Close a toy drone's battery tray permanently, and see to it that the module can't be pushed in upside down.

Datum in mm: x from the middle, y toward the tail, z up from the ground.

- Tray: ABS, 22.4 wide, y −20 to 59.6, rim at z 17.2, walls 0.9.
- Bay: ceiling z 18.4 as far as y 55.6, 24.5 wide there. Below z 10.5 guides narrow it to 22.5. At y 43.5 spring fingers swing in to about x ±12.
- Cell: y −3.6 to 41.4, top z 16.1, may swell by 1.
- Charge board: top z 10.6, held only by 1.4 pegs at (±8.3, −7.4). Its lamp, at (−4.4, −8), must show.
- Sockets in the tray's front notches: 8 x 4 at x 6, 7.5 x 2.6 at x −5.3.
- Latch tongue: top z 8.4, tip y 57.7, needs 1.3 of lift.

One for each of 200,000 aircraft a year.

Width does the safety work. At 23.6 mm the lid passes the upper bay but not the 22.5 mm guides, which it would meet if the module were turned over. At y 43.5 it narrows to 22.6 mm, so the spring fingers have room.

It is a 1 mm ABS plate, welded by ultrasound to the tray along a ridge on the middle of the wall. A rim inside the wall lines it up and is left out over the cell, which needs the height to swell.

Two tubes come down over the tray's pegs and keep the charge board on them, saving its screws. They end at z 10.8, 0.2 mm above the board. If they ended flush with it, a board 0.08 mm too thick, the usual 10%, would prop the seam open; now it leaves 0.12 mm for the mouldings' own errors. The board can rise by the 0.2 mm, but not off the pegs, which stand 0.6 mm out of it. The tubes' 1.8 mm bores leave the pegs 0.2 mm a side. Bores of 1.5 mm would leave 0.05 mm, less than the rim's 0.06 mm of play, and a tube could land on a peg. Tongues fill the notches above the sockets, also with 0.2 mm to spare, since a thick board lifts these too. A small block over the latch's tip stops it after 1.5 mm, so a strong thumb can't overbend it. A 1.5 mm hole shows the lamp.

On top, two runners 0.15 mm high take up play under the ceiling, and two ribs at the tail give grip.

The part in build123d (millimetres):

```python
"""Battery lid."""

import math
from collections import namedtuple
from build123d import *

WALL = 1.0
DRAFT = 1.0
LOW_DRAFT = 0.6  # the tongues over the sockets, and the latch's stop
SHUT_OFF = 3  # edges at which the mould's halves slide shut on each other
COVE = 0.5  # radius of the inside corners between walls
PLAY = 0.2
RIDGE_H, RIDGE_W = 0.3, 0.4  # energy director of an ultrasonic seam, as moulded; it melts flat
Arm = namedtuple("Arm", "name x y z sweep straight fold vents trunnion")
REAR = Arm("rear", 80, 64, 6.4, -12, 50.5, 102, 4, 3.2)
LEFT, RIGHT = -1, 1
NECK_R = 17
NECK_ANGLE = 55
ROOT_TOP = 11.8
BELLY_Z, BELLY_WALL = 5.9, 1.1
BAY_FLOOR = BELLY_Z + BELLY_WALL
DECK_LOW = REAR.z + ROOT_TOP + PLAY
TAIL_Y = 55.6
BOARD_T = 0.8
PACK_HALF, PACK_LOW, PACK_TOP, PACK_FRONT, PACK_BACK, PACK_WALL = 11.2, BAY_FLOOR + PLAY, DECK_LOW - PLAY, -20, 59.6, 0.9
RAIL_HALF = 11.8
RUNNER_X, RUNNER_H = 9.2, 0.15  # on the lid and on the bay's floor, they take up the tail's play
CELL, CELL_Y = (20, 45, 8), -3.6
CHARGE_Z = 9.8
CHARGE_BACK = -5.2
CHARGE_PEGS, CHARGE_LAMP = [(-8.3, -7.4), (8.3, -7.4)], (-4.4, -8)
POWER_X = 6
POWER_W = 8
POWER_H = 4
USB_X = -5.3
USB_W = 7.5
USB_H = 2.6
LATCH_TIP = 57.7
LATCH_W = 13
LATCH_T = 1.2


def lean(height, draft=DRAFT):
    return abs(height) * math.tan(math.radians(draft))


def polar(r, angle, centre=(0, 0)):
    return (centre[0] + r * math.cos(math.radians(angle)), centre[1] + r * math.sin(math.radians(angle)))


def both_sides(half):
    """A symmetric outline from its right half, which runs from front to back."""
    return [*half, *((-p[0], *p[1:]) for p in reversed(half) if p[0])]


def oblong(x0, x1, y0, y1, *radius):
    x0, x1 = sorted((x0, x1))
    y0, y1 = sorted((y0, y1))
    return [(x0, y0, *radius), (x1, y0, *radius), (x1, y1, *radius), (x0, y1, *radius)]


def outline(points, inset=0.0):
    """A face from corners (x, y) or (x, y, radius), moved inward by inset."""
    if sum(p[0] * q[1] - q[0] * p[1] for p, q in zip(points, [*points[1:], points[0]])) < 0:
        points = points[::-1]
    spots, corners = [Vector(*p[:2]) for p in points], []
    for before, here, after in zip([spots[-1], *spots], spots, [*spots[1:], spots[0]]):
        a, b = (Vector(0, 0, 1).cross(way.normalized()) for way in (here - before, after - here))
        corners.append((here + (a + b) * (inset / (1 + a.dot(b))), math.copysign(1, a.cross(b).Z)))
    face = Face(Wire.make_polygon([c for c, _ in corners]))
    for point, (corner, convex) in zip(points, corners):
        if len(point) > 2:
            face = face.fillet_2d(max(point[2] - inset * convex, 0.15), [face.vertices().sort_by_distance(corner)[0]])
    return face


def slab(points, z0, z1, draft=0.0, inset=0.0, mode=Mode.ADD, on=Plane.XY):
    """Extrudes an outline from z0 to z1; its walls lean in by the draft."""
    start = on.offset(z0) * outline(points, inset)
    if draft:
        return loft([start, on.offset(z1) * outline(points, inset + lean(z1 - z0, draft))], ruled=True, mode=mode)
    return extrude(start, abs(z1 - z0), dir=on.z_dir * math.copysign(1, z1 - z0), mode=mode)


def post(at, z0, z1, d, draft=DRAFT, mode=Mode.ADD, on=Plane.XY):
    """A round boss or bore with its root at z0 and the diameter d at z1."""
    place = Plane(on.from_local_coords((*at, z0)), on.x_dir, on.z_dir * math.copysign(1, z1 - z0))
    height = abs(z1 - z0)
    add(Solid.make_cone(d / 2 + lean(height, draft), d / 2, height, place) if draft else Solid.make_cylinder(d / 2, height, place), mode=mode)


def hole(at, z0, z1, d, on=Plane.XY):
    post(at, z0, z1, d, 0, Mode.SUBTRACT, on)


def weld_ridge(points, z, way, inset, on=Plane.XY):
    """An energy director that runs round an outline, its middle at inset."""
    with BuildPart() as ridge:
        slab(points, z, z + way * RIDGE_H, 30, inset - RIDGE_W / 2, on=on)
        slab(points, z, z + way * RIDGE_H, -30, inset + RIDGE_W / 2, Mode.SUBTRACT, on)
    add(ridge.part)


END = Plane.YZ  # y, z; its own z is x


def hand(arm, side):
    """1 for the arms whose rotors turn anticlockwise; the others are their mirror images."""
    return side if arm.y > 0 else -side


def arm_place(arm, side):
    return Location((side * arm.x, arm.y, arm.z), (0, 0, arm.sweep if side == LEFT else 180 - arm.sweep))


def on_neck(arm, angle, out=0.0):
    """A point of the curved neck, out from its centre line."""
    return polar(NECK_R + out, angle - 90, (arm.straight, NECK_R))


def on_arm(arm, side, x, y, z=0.0):
    return (arm_place(arm, side) * Location((x, y * hand(arm, side), z))).position


def pivot(arm, side):
    return tuple(on_arm(arm, side, *on_neck(arm, NECK_ANGLE)))[:2]


def runner(side, z, way):
    """A low pad with a ramp at each end, at the mouth of the battery bay."""
    slab([(TAIL_Y - 8, z), (TAIL_Y - 7, z + way * RUNNER_H), (TAIL_Y - 1.5, z + way * RUNNER_H), (TAIL_Y - 0.5, z)], side * (RUNNER_X - 0.8),
         side * (RUNNER_X + 0.8), on=END)


PACK_PLAN = oblong(-PACK_HALF, PACK_HALF, PACK_FRONT, PACK_BACK, 1)
PACK_ROOM = oblong(-PACK_HALF, PACK_HALF, PACK_FRONT, PACK_BACK, PACK_WALL + COVE + 0.15)  # set in by the wall, it has coved corners
GRIPS = [PACK_BACK - 1.2, PACK_BACK - 3]  # ribs on the tail, which stands out of the bay
LID_Z = PACK_TOP - WALL
CHARGE_TOP = CHARGE_Z + BOARD_T
PORTS = [(POWER_X, POWER_W, POWER_H), (USB_X, USB_W, USB_H)]


def port_sides(x, width, z, gap=0.0):
    """A socket's notch in the case's front wall widens toward the lid."""
    half = width / 2 + 0.12 + lean(z - CHARGE_TOP, SHUT_OFF) - gap
    return x - half, x + half


y = pivot(REAR, RIGHT)[1]
rails = [(RAIL_HALF, PACK_FRONT, 0.4), (RAIL_HALF, y - 6), (PACK_HALF + 0.1, y - 3.5), (PACK_HALF + 0.1, y + 3.5), (RAIL_HALF, y + 6), (RAIL_HALF, PACK_BACK, 1)]
with BuildPart() as lid:
    slab(PACK_ROOM, LID_Z, LID_Z - 0.9, inset=PACK_WALL + 0.06)
    slab(PACK_PLAN, LID_Z, LID_Z - 0.9, inset=PACK_WALL + WALL + 0.06, mode=Mode.SUBTRACT)
    slab(oblong(-RAIL_HALF, RAIL_HALF, CHARGE_BACK - 1, CELL_Y + CELL[1] + 2), LID_Z, LID_Z - 0.9, mode=Mode.SUBTRACT)  # no rim over the cell
    slab(both_sides(rails), LID_Z, PACK_TOP, 3)  # waisted where the detents' fingers swing
    weld_ridge(PACK_PLAN, LID_Z, -1, PACK_WALL / 2)
    for side in (LEFT, RIGHT):
        runner(side, PACK_TOP, 1)
    for y in GRIPS:
        slab(oblong(-LATCH_W / 2, LATCH_W / 2, y - 0.45, y + 0.45), PACK_TOP, PACK_TOP + 0.7, 8)
    for x, width, height in PORTS:
        tongue = lambda z, draft: oblong(*port_sides(x, width, z, 0.15), PACK_FRONT + 0.05 + draft, PACK_FRONT + PACK_WALL + 0.3 - draft)
        loft([Plane.XY.offset(z) * outline(tongue(z, lean(LID_Z - z, LOW_DRAFT))) for z in (LID_Z, CHARGE_TOP + height + PLAY)], ruled=True)
    for at in CHARGE_PEGS:
        post(at, LID_Z, CHARGE_TOP + PLAY, 3.5)  # a thick board mustn't prop the seam open
        hole(at, CHARGE_TOP, LID_Z - 1, 1.8)  # clears the peg by more than the rim's play
    slab(oblong(-2, 2, LATCH_TIP - 2.2, LATCH_TIP - 1), LID_Z, PACK_LOW + LATCH_T + 1.5, LOW_DRAFT)  # keeps the latch from being pressed too far
    hole(CHARGE_LAMP, LID_Z, PACK_TOP, 1.5)  # the charger's lamp shows here

result = lid.part
```
